A palletizing robot arm stands on a post inside its control cabinet, and this part is that post. Measured from the top of the 12 mm steel deck it stands on, the underside of the arm's seat plate is at 1,023 mm. That plate is 305 mm square and 24 mm thick, with a 210 mm bore in the middle through which the arm's cable loop hangs. Four 10 mm gussets, 400 mm high, rise from the deck against the post's left and right sides, 90 mm either side of its centre. The cabinet's top sheet and the sloping console sheet in front of it leave an opening round it, 274 mm wide at the top; from 16 mm below the seat plate down, the console's cut is only 256 mm wide. When the arm brakes it puts up to 2.4 kN m of bending on the seat, and its tool works 1.9 m out, where tilt of the post should cost well under 1 mm. Dry indoor use; 100 a year.

Tilt decides this part, since strength comes easily. I take square steel tube, 250 x 250 x 8 mm, in S235, which welds readily to deck, seat plate and gussets. Its second moment is about 7.3 x 10⁷ mm⁴, so 2.4 kN m over 1,023 mm turns the top by 2.4 x 10⁶ x 1,023 / (210,000 x 7.3 x 10⁷) = 0.00016 rad, or 0.3 mm at 1.9 m. Stress is only about 4 MPa. A 150 mm tube of the same wall would tilt five times as far, and its 134 mm inside would narrow the way below the plate's bore.

The 234 mm inside clears the 210 mm bore. Flat sides give the gussets a square seat at 90 mm off centre, which a round tube would not. In the 274 mm opening, 12 mm stays free on each side for the top weld; lower down, the console's 256 mm cut clears the post by 3 mm on each side.

The piece is one square saw cut at each end, 1,023 mm apart, with no holes.

The model, in build123d:

```python
"""Column."""

from build123d import *

DECK_UNDER = 120
DECK = 12
DECK_TOP = DECK_UNDER + DECK
COLUMN = 250
COLUMN_WALL = 8
CABINET_TOP = 1152
PLATE_GAP = 3
COLUMN_TOP = CABINET_TOP + PLATE_GAP


def box_tube(width, height, wall, length):
    """Along z from 0."""
    with BuildSketch() as section:
        RectangleRounded(width, height, 2 * wall)
        RectangleRounded(width - 2 * wall, height - 2 * wall, wall, mode=Mode.SUBTRACT)
    extrude(section.sketch, length)


with BuildPart() as part:
    box_tube(COLUMN, COLUMN, COLUMN_WALL, COLUMN_TOP - DECK_TOP)

result = part.part
```
